The housing of a chest-worn arm needs a shell that closes it at the front, top and sides and comes off for service. Datum: swing axis, z up from the underside, front at −y.

- The contents fill x −86.4 to 22.2, y −65.5 to 14 and z up to 116.4. At the upper front they stay within radius 47.4 of the line y −18, z 69.
- A frame with its own floor and rear wall takes three M3 screws: top (x −19, y −33, leaning 17° forwards), front (x −13.5, z 44), side at −x (y 6, z 57). Its floor lies level with the underside, from x −82.7 to 18.7 and back from y −61.7; round it, the contents stay above z 2.8.
- A pivot lug of 22 mm comes through the top on the axis.
- A steel tape 18 mm wide leaves the front at x 8.5, z 46.5 to 49.7. Its round tip, 40 mm across and up to z 55, stops against the shell's front when drawn in, and comes off before the shell does. Its guides sit behind the front wall, with M2.5 screws at x 3 and 14, z 23 and 62. They are located already and must not be pulled aside.
- Behind, a fixed post has a hollow face at radius 29.6.
- A hand leans on top with 150 N.
- Needed: 2 a year.

One PETG shell with a 2.5 mm wall slides on from the front. I print it on its left side, so that the layers follow the curve of the crown and its surface comes out smooth.

The crown's radius of 50 mm follows the contents, and the other outer edges are rounded by 5 mm. The rear edges get only 1.5 mm. That is needed at +x, where a sharp corner would swing past the post with less than 1 mm to spare; rounded, it clears by 1.5.

The tape leaves through a mouth of 23 × 12 mm. The guides' screws pass 3.2 mm holes, wide for M2.5, so the shell doesn't shift the guides. The frame's three screws are countersunk, and they place the shell.

Underneath, a lip 6 mm wide runs round the opening that the frame's floor closes. A notch in the top lets the pivot lug through with 0.3 mm of play.

The model, in CadQuery:

```python
"""Cover."""

import math

import cadquery as cq

LEFT, RIGHT, FRONT, REAR, HEIGHT = -89, 25, -68, 14, 119
CROWN_R, EDGE_R, BLEND_R = 50, 5, 1.5
SEAM_X, SEAM_W, SEAM_DEEP = -9, 0.6, 0.3  # a groove in the skin; the shell is one piece
WALL = 2.5
LIP = 6
PLAY = 0.3
MOUTH_W, MOUTH_H, MOUTH_Z = 23, 12, 45
TOP_SCREW_X, TOP_SCREW_LEAN = -19, 17
FRONT_SCREW_X, FRONT_SCREW_Z = -13.5, 44
SIDE_SCREW_Y, SIDE_SCREW_Z = 6, 57
GUIDE_PITCH, GUIDE_SCREW_ZS = 11, (23, 62)
GUIDE_CLEAR = 3.2  # wide for M2.5: the guides are located already, and the cover mustn't pull them aside
BLADE_X = 8.5
LUG_D = 22
M3_CLEAR = 3.4
M3_SINK = 6.8

CROWN_Y, CROWN_Z = FRONT + CROWN_R, HEIGHT - CROWN_R
LEAN_SIN, LEAN_COS = math.sin(math.radians(TOP_SCREW_LEAN)), math.cos(math.radians(TOP_SCREW_LEAN))
COVER_SCREWS = [
    cq.Plane((TOP_SCREW_X, CROWN_Y - CROWN_R * LEAN_SIN, CROWN_Z + CROWN_R * LEAN_COS), (1, 0, 0), (0, -LEAN_SIN, LEAN_COS)),
    cq.Plane((FRONT_SCREW_X, FRONT, FRONT_SCREW_Z), (1, 0, 0), (0, -1, 0)),
    cq.Plane((LEFT, SIDE_SCREW_Y, SIDE_SCREW_Z), (0, 1, 0), (-1, 0, 0)),
]
GUIDE_SCREWS = [(BLADE_X + side * GUIDE_PITCH / 2, z) for z in GUIDE_SCREW_ZS for side in (-1, 1)]


def crowned_block(x, width, inset):
    """A block from x on, so far inside the skin, with the crown rounded."""
    return (
        cq.Workplane("XY", origin=(x, FRONT + inset, inset))
        .box(width, REAR - FRONT - inset, HEIGHT - 2 * inset, centered=False)
        .edges("|X and <Y and >Z")
        .fillet(CROWN_R - inset)
    )


def hood(inset):
    """The housing's body, so far inside its skin; it ends flat at the rear."""
    return (
        crowned_block(LEFT + inset, RIGHT - LEFT - 2 * inset, inset)
        .edges("((<X or >X) and (not >Y)) or (|X and <Y and <Z)")
        .fillet(EDGE_R - inset)
    )


cover = hood(0).faces(">Y").edges().fillet(BLEND_R).cut(hood(WALL))

# the frame's floor closes the underside
floor = (
    cq.Workplane("XY", origin=(LEFT + LIP, FRONT + LIP, 0))
    .box(RIGHT - LEFT - 2 * LIP, REAR - FRONT - LIP, WALL, centered=False)
    .edges("|Z and <Y")
    .fillet(2)
)
cover = cover.cut(floor)

# notch for the pivot's lug
lug_r = LUG_D / 2 + PLAY
lug = (
    cq.Workplane("XY", origin=(0, 0, HEIGHT))
    .moveTo(lug_r, 0)
    .lineTo(lug_r, REAR)
    .lineTo(-lug_r, REAR)
    .lineTo(-lug_r, 0)
    .threePointArc((0, -lug_r), (lug_r, 0))
    .close()
    .extrude(-WALL)
)
cover = cover.cut(lug)

seam_core = (
    crowned_block(SEAM_X - SEAM_W / 2, SEAM_W, SEAM_DEEP)
    .edges("|X and <Y and <Z")
    .fillet(EDGE_R - SEAM_DEEP)
)
seam = (
    cq.Workplane("XY", origin=(SEAM_X - SEAM_W / 2, FRONT, 0))
    .box(SEAM_W, REAR - FRONT, HEIGHT, centered=False)
    .cut(seam_core)
)
cover = cover.cut(seam)

mouth = (
    cq.Workplane("XZ", origin=(BLADE_X, FRONT, MOUTH_Z))
    .rect(MOUTH_W, MOUTH_H)
    .extrude(-WALL - 0.5)
    .edges("|Y")
    .fillet(1)
)
cover = cover.cut(mouth)

for place in COVER_SCREWS:
    cover = (
        cover.copyWorkplane(cq.Workplane(place))
        .pushPoints([(0, 0)])
        .cskHole(M3_CLEAR, M3_SINK, 90, depth=2 * WALL)
    )
cover = (
    cover.copyWorkplane(cq.Workplane("XZ", origin=(0, FRONT, 0)))
    .pushPoints(GUIDE_SCREWS)
    .hole(GUIDE_CLEAR, 2 * WALL)
)

result = cover
```
